A servo turns a camera platform that has its own ball bearing, and their axes may be 1.2 mm apart; the servo must feel torque only. Design the piece between them. On the servo's horn, whose face is the datum, two 4 mm shoulder pins stand at radius 7, opposite each other, with heads 7 mm across whose undersides are 5 mm up. From the platform two 4 mm steel pins hang down at radius 13, at right angles to the first pair, and end 2 mm above the horn. All this happens in a bore of 40 mm. The servo stalls at 2 N m. It pans all day without oil, in 200 cars a year.

Two pairs of pins at right angles suggest a floating disc with crossed slots: it slides along one pair and across on the other, and passes the rotation on unchanged. Acetal slides dry on steel, so nothing needs grease. The disc is parted from rod and its four slots are milled.

It is 37 mm across, which leaves 1.5 mm all round in the bore for 1.2 of offset. At 4.8 mm thick it has 0.2 of play under the horn pins' heads. The platform's pins dip 2.8 mm into it and end clear of the horn, so small errors in height do no harm.

All slots run radially. They are 4.05 wide, so there is little backlash, and let a pin move 1.2 mm each way. At stall a horn pin presses with 2/0.014 = 143 N, or 7.4 MPa, and a platform pin with 77 N on its short end, or 6.9 MPa. Acetal bears both.

The model, in OpenSCAD:

```openscad
// Pan coupling. The horn's pins slide in one pair of slots and the platform's across them, so that the servo carries torque only.

$fn = 96;
eps = 0.01;

// Oldham slider between the servo's horn and the platform
COUPLING_D = 37;
COUPLING_T = 4.8;
COUPLING_TRAVEL = 1.2;
HORN_PIN_R = 7;
DISC_PIN_R = 13;
DRIVE_PIN_D = 4;

COUPLING_SLOT = DRIVE_PIN_D + 0.05;

// A pair of opposite slots that run along the radius at the angle turn
module slots(radius, turn) {
    for (a = [turn, turn + 180])
        rotate([0, 0, a])
            hull()
                for (x = [-COUPLING_TRAVEL, COUPLING_TRAVEL])
                    translate([radius + x, 0, -eps])
                        cylinder(d = COUPLING_SLOT, h = COUPLING_T + 2 * eps);
}

difference() {
    cylinder(d = COUPLING_D, h = COUPLING_T);
    slots(HORN_PIN_R, 90);
    slots(DISC_PIN_R, 0);
}
```
